- Rear upright of a welded column under a thread-testing fixture. It must keep the fixture from swaying sideways.
- Datum: the foot's top face, on the column's centre plane.
- Foot: 144 mm wide. Cap: 80 mm wide, with its underside 298 mm above the datum.
- A 12 mm thick web meets the middle of this upright's front face over the full height.
- A gauge pushes sideways with 40 N, 338 mm above the foot; the fixture should move less than 0.01 mm.
- Neighbours are mild steel; the column is painted and stands indoors.
- Needed: ten a year.

A plate is stiffest across its width, so this one stands with its width along the gauge's push. At 124 mm wide and 12 mm thick, its second moment of area is 12 x 124³ / 12 = 1.9 million mm⁴. Under 40 N at 338 mm it gives about 0.0013 mm, an eighth of what is allowed.

The foot leaves 10 mm on each side for a weld. The cap is only 80 mm wide, so both top corners are cut off by 22 mm at 45 degrees. The top edge then matches the cap and nothing sticks out beside it.

Laser cutting from S235 plate gives outline and corners in one pass. The edges stay square for the fillet welds.

The model, in build123d:

```python
"""Column cross, the rear upright, drawn lying flat: y runs up from the foot's top face, x = 0 is the column's centre plane, and z runs through the thickness to the front face."""

from build123d import *

RIB_T = 12
COLUMN_H = 298
CROSS_W = 124
CROSS_CHAMFER = 22


def outline(points, plane=Plane.XY):
    """A sketch of a polygon; a third number rounds that corner."""
    with BuildSketch(plane) as sketch:
        Polygon(*[point[:2] for point in points], align=None)
        for x, y, radius in (point for point in points if len(point) == 3):
            fillet(sketch.vertices().sort_by_distance((x, y, 0))[0], radius)
    return sketch.sketch


def plate(points, thickness, plane=Plane.XY, mode=Mode.ADD):
    extrude(outline(points, plane), amount=thickness, dir=plane.z_dir, mode=mode)


half = [(CROSS_W / 2, 0), (CROSS_W / 2, COLUMN_H - CROSS_CHAMFER), (CROSS_W / 2 - CROSS_CHAMFER, COLUMN_H)]
with BuildPart() as part:
    plate(half + [(-x, y) for x, y in half[::-1]], RIB_T)

result = part.part
```
